We need a cross member under a tray seeder's rail frame, to carry the unit that pushes the table one row at a time. 300 a year.

Datum: midway between the rails, on their underside. The rails are 45 wide, centred at x ±322.5, with a slot underneath for M8 nuts. Their inner faces are at ±300. The stepping unit stands on a flat seat at z -23. It has M6 fixing points at x -97 and -34, each at y ±13, reached from below. The cabinet's deck lies at z -57, and hoses run over it.

When the table jams, the unit is pushed along y with 188 N, 46 above its seat and at x -80. The unit weighs about 2 kg. Water and wet peat fall on everything here.

The seat lies 23 below the rails, so a strip folded to a hat shape reaches it in one piece, with no welded brackets. It is stainless 304, 4 thick and 50 wide, laser-cut with four bends.

The flanges reach to x ±340 and lie flat under the rails. Each has two 9 mm holes, 24 apart, so it can't turn on one screw. The webs stand at ±296, inside the rails. The underside is at -27, which leaves 30 over the deck for screw heads and hoses.

Sideways, 188 N at mid-span makes at most 188 × 645/4 = 30 N m. Across a pair of its 6.6 holes the floor has about 1,300 mm³, so 23 MPa.

An open strip is soft in twist: the 8.6 N m of a jam turns it by about 1°. I accept that, since normal steps load it far less.

The part in FreeCAD (millimetres):

```python
"""Index beam. Its z counts from the floor: the rails' underside, the brief's z 0, is at 735 here."""

import FreeCAD as App
import Part
from FreeCAD import Vector

SIDES = (1, -1)  # right, left
RAIL_Z = 735
PROFILE = 45
FRAME_W = 690
RAIL_X = (FRAME_W - PROFILE) / 2
HAT_T, HAT_W, HAT_L, HAT_Y, HAT_X, HAT_Z, HAT_SCREWS = 4, 50, 680, 345, 296, 712, (-12, 12)
BED_SCREW_X, BED_SCREW_Y = -34, (332, 358)
CHEEK_X = -97
CLEAR = {3: 3.4, 4: 4.5, 5: 5.5, 6: 6.6, 8: 9}
Y = Vector(0, 1, 0)


def clearance(at, screw, depth):
    return Part.makeCylinder(CLEAR[screw] / 2, depth, at)


def folded(path, t, width):
    """A bent sheet that lies left of path, with an inside radius of one thickness."""
    points = [Vector(x, 0, z) for x, z in path]
    ways = [(b - a).normalize() for a, b in zip(points, points[1:])]
    before, after = ways[:1] + ways, ways + ways[-1:]
    inner = [p + (a + b).cross(Y) * (t / (1 + a.dot(b))) for p, a, b in zip(points, before, after)]
    section = Part.Face(Part.makePolygon(points + inner[::-1] + points[:1]))
    sheet = section.translated(Y * (-width / 2)).extrude(Y * width)

    inside, outside = [], []
    for p, q, a, b in list(zip(points, inner, before, after))[1:-1]:
        near, far = (p, q) if a.cross(b).y > 0 else (q, p)
        inside.append(near)
        outside.append(far)
    for corners, radius in ((inside, t), (outside, 2 * t)):
        edges = [e for e in sheet.Edges if any(e.CenterOfMass.distanceToPoint(c) < 0.01 for c in corners)]
        sheet = sheet.makeFillet(radius, edges)
    return sheet


low, high = HAT_Z - HAT_T, RAIL_Z - HAT_T
half = [(HAT_X, low), (HAT_X, high), (HAT_L / 2, high)]
beam = folded([(-x, z) for x, z in half[::-1]] + half, HAT_T, HAT_W)
holes = [clearance(Vector(s * RAIL_X, y, high), 8, HAT_T) for s in SIDES for y in HAT_SCREWS]
holes += [clearance(Vector(x, y - HAT_Y, low), 6, HAT_T) for x in (CHEEK_X, BED_SCREW_X) for y in BED_SCREW_Y]

result = beam.cut(holes)
Part.show(result)
```
